Four of these hang a light sheet roof under the two top side beams of a steel cage. Take the beam's underside and its inner face as datums: the roof's upper face lies 53 mm below, and its M8 bolt stands 25 mm inboard. The beam is 70 mm wide and the part will be welded beneath it. The bolt comes from below, and its nut must be reached from straight above, past the beam. Each point carries 25 N of roof, plus 200 N when someone pushes on it. The hall is dry, and 160 are needed a year.

The job is to drop 53 mm and step inboard, which an L bent from one strip does with a single fold. The upright leg is welded 20 mm in from the beam's inner face. The foot reaches 65 mm from that leg's middle and has a 9 mm hole at 45 mm, so the nut clears the beam and a socket comes straight down.

The upright leg bends most: 225 N × 45 mm = 10.1 N m. In S235, 40 mm wide and 4 mm thick, that is 95 MPa. At 2 mm it would be over 360 MPa and stay bent. The inside radius equals the thickness. Laser and press brake suit this number without tooling.

The part in build123d (millimetres):

```python
"""Roof tab.

z = 0 is the roof's upper face, and the beam's underside lies at z = 53.
x = 0 is the middle of the upright leg; the beam's inner face lies at x = -20, and the foot runs inboard toward -x.
"""

from functools import cache
from build123d import *

Z = Vector(0, 0, 1)
UP = (Align.CENTER, Align.CENTER, Align.MIN)
CLEAR = {3: 3.2, 5: 5.5, 6: 6.6, 8: 9, 10: 11, 12: 13.5}  # ISO 273
POST = 70
CAGE_TOP = 2850
ROOF_Z = 2725
ROOF_T = 2
TAB_T = 4
TAB_W = 40
TAB_X = 600
TAB_FOOT = 65
ROOF_SCREW_X = 555


def seat(at, out=Z, along=None):
    """The place whose z points along out and whose x lies along along."""
    return Plane(origin=at, z_dir=out, x_dir=along).location


def pierce(points, out, d, depth):
    """Plain holes whose mouths face out."""
    with Locations(*[seat(at, -out) for at in points]):
        Cylinder(d / 2, depth, align=UP, mode=Mode.SUBTRACT)


def folded(plane, points, t, radius=None):
    """The section of a sheet of thickness t whose middle runs through the points, bent to an inside radius."""
    line, radius = [Vector(*p) for p in points], radius or t
    ways = [(b - a).normalized() for a, b in zip(line, line[1:])]
    normals = [Z.cross(way) for way in ways]
    mitres = [normals[0], *((a + b) / (1 + a.dot(b)) for a, b in zip(normals, normals[1:])), normals[-1]]
    left, right = ([p + m * (side * t / 2) for p, m in zip(line, mitres)] for side in (1, -1))
    with BuildSketch(plane, mode=Mode.PRIVATE) as section:
        Polygon(*right, *reversed(left), align=None)
        for k in range(1, len(line) - 1):
            inner, outer = (left[k], right[k]) if ways[k - 1].cross(ways[k]).Z > 0 else (right[k], left[k])
            fillet(section.vertices().sort_by_distance(inner)[0], radius)
            fillet(section.vertices().sort_by_distance(outer)[0], radius + t)
    return section.sketch


@cache
def make_roof_tab():
    t, top = TAB_T, CAGE_TOP - POST - ROOF_Z - ROOF_T
    with BuildPart() as tab:
        extrude(folded(Plane.XZ, [(-TAB_FOOT, t / 2), (0, t / 2), (0, top)], t), TAB_W / 2, both=True)
        pierce([(ROOF_SCREW_X - TAB_X, 0, 0)], -Z, CLEAR[8], t)
    return tab.part


result = make_roof_tab()
```
